On the near side of a coupler's hand lever, this part must catch a 15 mm roller 44.6 mm from the lever's pivot at -135 degrees, draw it in to 30 mm, and hold it at -39 degrees against 3.4 kN outward without any torque on the lever. With the pivot as origin and the lever swung back, it takes a pressed-in 12 mm bush at the pivot, a welded crossbar spigot of 13.9 mm at (-176.2, 66.2), and a latch housing with an M14 x 1 thread at (-13.5, -16.7), while its underside rests on a 1 mm corner radius centred at (-68.0, 20.0). A sprung 8 mm pin slides on its inner face at 21.5 mm radius; it works outdoors in mud, and 5,000 are needed a year.

The roller needs a cam and the crossbar needs an arm, and one flat plate gives both. It is laser cut from 6.35 mm 16MnCr5, which welds to the crossbar and can be case-hardened where the roller runs.

The slot is 15.5 mm wide and open at the hook. From its closed end it runs 6 degrees concentric with the pivot, so that the load there points straight at the pivot. A short straight ramp and an eccentric arc of 38 mm radius then lead out to the mouth. Beside the slot's closed end the plate is 37.5 mm wide, and the roller pulls 26.5 mm off its middle: 60 MPa in bending, 14 in tension.

The M14 x 1 hole leaves about 8 mm to the pivot hole. That hole is ground to 12.03 mm, because 15 um of zinc on its wall brings it back to 12. A countersink on the inner face leads the bush in.

CAD program (FreeCAD, mm):

```python
"""Lock plate."""

from math import asin, atan2, cos, degrees, radians, sin, tan

import FreeCAD as App
import Part
from FreeCAD import Vector

FLANGE_FRONT = -67
FLANGE_TOP = 21
EDGE_R = 1
DRAFT = 1
BEARING_D = 12
LEVER_ZINC = 0.015
PIVOT_HOLE, HOLE_MOUTH = BEARING_D + 2 * LEVER_ZINC, 13.2  # ground so that the bush's seat is H7 once plated
PLATE_T = 6.35
LOBE_R, BROW_R, BROW_ANGLE = 62.5, 44, -30
HOOK_ANGLE, HOOK_TIP_R, MOUTH_R = -135, 1, 47
HEEL, HEEL_R, NOTCH, NOTCH_R = Vector(-28, -25.5, 0), 5, 3, 6
ARM_ANGLE, ARM_TAPER, ARM_END_R = 12.5, 4.5, 11.5
ARM_UNDER, ARM_OVER = 117, 116  # lengths of the arm's two edges
SLOT_W, SLOT_R, SLOT_END = 15.5, 30, -39  # for the 15 mm roller
DWELL, RAMP, CAM_R, CAM_SWEEP = 6, 7.5, 38, 105
SWING = 270 + SLOT_END  # brings the slot's end straight over the pivot
LOCK_SPIGOT_D = 14
LOCK_R, LOCK_ANGLE = 21.5, SWING - 360
HOUSING_THREAD = 14


def polar(r, angle):
    return Vector(r * cos(radians(angle)), r * sin(radians(angle)), 0)


REST = Vector(FLANGE_FRONT - EDGE_R * tan(radians(45 - DRAFT / 2)), FLANGE_TOP - EDGE_R, 0) + polar(EDGE_R, 90 - ARM_ANGLE - ARM_TAPER)
BAR_AT = REST + polar(ARM_UNDER, 180 - ARM_ANGLE - ARM_TAPER) + polar(ARM_END_R, 90 - ARM_ANGLE - ARM_TAPER)
LOCK_AT = polar(LOCK_R, LOCK_ANGLE)


def extruded(outline):
    wire = Part.Wire([curve.toShape() for curve in outline])
    return Part.Face(wire).extrude(Vector(0, 0, PLATE_T))


def roller_slot():
    """From the slot's end outward: a dwell, in which pressure can't turn the lever, a ramp, and an eccentric arc."""
    half = SLOT_W / 2
    ramp_angle = SLOT_END - DWELL
    cam_end = ramp_angle - CAM_SWEEP
    cam = polar(SLOT_R - CAM_R, ramp_angle) + polar(RAMP, ramp_angle - 90)
    inner, outer = SLOT_R - half, SLOT_R + half
    cam_inner, cam_outer = CAM_R - half, CAM_R + half
    start_in, start_out = polar(inner, SLOT_END), polar(outer, SLOT_END)
    dwell_in, dwell_out = polar(inner, ramp_angle), polar(outer, ramp_angle)
    ramp_in, ramp_out = cam + polar(cam_inner, ramp_angle), cam + polar(cam_outer, ramp_angle)
    end_in, end_out = cam + polar(cam_inner, cam_end), cam + polar(cam_outer, cam_end)
    return extruded([
        Part.Arc(start_in, polar(inner, SLOT_END - DWELL / 2), dwell_in),
        Part.LineSegment(dwell_in, ramp_in),
        Part.Arc(ramp_in, cam + polar(cam_inner, ramp_angle - CAM_SWEEP / 2), end_in),
        Part.Arc(end_in, cam + polar(CAM_R, cam_end) + polar(half, cam_end - 90), end_out),
        Part.Arc(end_out, cam + polar(cam_outer, ramp_angle - CAM_SWEEP / 2), ramp_out),
        Part.LineSegment(ramp_out, dwell_out),
        Part.Arc(dwell_out, polar(outer, SLOT_END - DWELL / 2), start_out),
        Part.Arc(start_out, polar(SLOT_R, SLOT_END) + polar(half, SLOT_END + 90), start_in),
    ])


def plate_blank():
    over, under = (BAR_AT + polar(ARM_END_R, way * (90 + ARM_TAPER) - ARM_ANGLE) for way in (1, -1))
    kink, notch = over + polar(ARM_OVER, ARM_TAPER - ARM_ANGLE), REST + polar(NOTCH, -ARM_ANGLE - ARM_TAPER)
    brow = polar(LOBE_R - BROW_R, BROW_ANGLE)
    reach = kink - brow
    brow_end = degrees(atan2(reach.y, reach.x)) - 90 + degrees(asin(BROW_R / reach.Length))
    tip, mouth = polar(LOBE_R, HOOK_ANGLE), polar(MOUTH_R, HOOK_ANGLE)
    lobe_to, brow_to = polar(LOBE_R, BROW_ANGLE), brow + polar(BROW_R, brow_end)
    blank = extruded([
        Part.Arc(tip, polar(LOBE_R, (HOOK_ANGLE + BROW_ANGLE) / 2), lobe_to),
        Part.Arc(lobe_to, brow + polar(BROW_R, (BROW_ANGLE + brow_end) / 2), brow_to),
        Part.LineSegment(brow_to, kink),
        Part.LineSegment(kink, over),
        Part.Arc(over, BAR_AT + polar(ARM_END_R, 180 - ARM_ANGLE), under),
        Part.LineSegment(under, notch),
        Part.LineSegment(notch, HEEL),
        Part.LineSegment(HEEL, mouth),
        Part.LineSegment(mouth, tip),
    ]).cut(roller_slot())
    for corner, r in ((notch, NOTCH_R), (HEEL, HEEL_R), (tip, HOOK_TIP_R), (mouth, HOOK_TIP_R)):
        middle = corner + Vector(0, 0, PLATE_T / 2)
        upright = [edge for edge in blank.Edges if edge.BoundBox.ZLength > PLATE_T / 2]
        nearest = min(upright, key=lambda edge: (edge.CenterOfMass - middle).Length)
        blank = blank.makeFillet(r, [nearest])
    return blank


result = (
    plate_blank()
    .cut(Part.makeCylinder(PIVOT_HOLE / 2, PLATE_T))
    .cut(Part.makeCone(HOLE_MOUTH / 2, 0, HOLE_MOUTH / 2))
    .cut(Part.makeCylinder(LOCK_SPIGOT_D / 2, PLATE_T, BAR_AT))
    .cut(Part.makeCylinder(HOUSING_THREAD / 2, PLATE_T, LOCK_AT))
)
Part.show(result)
```
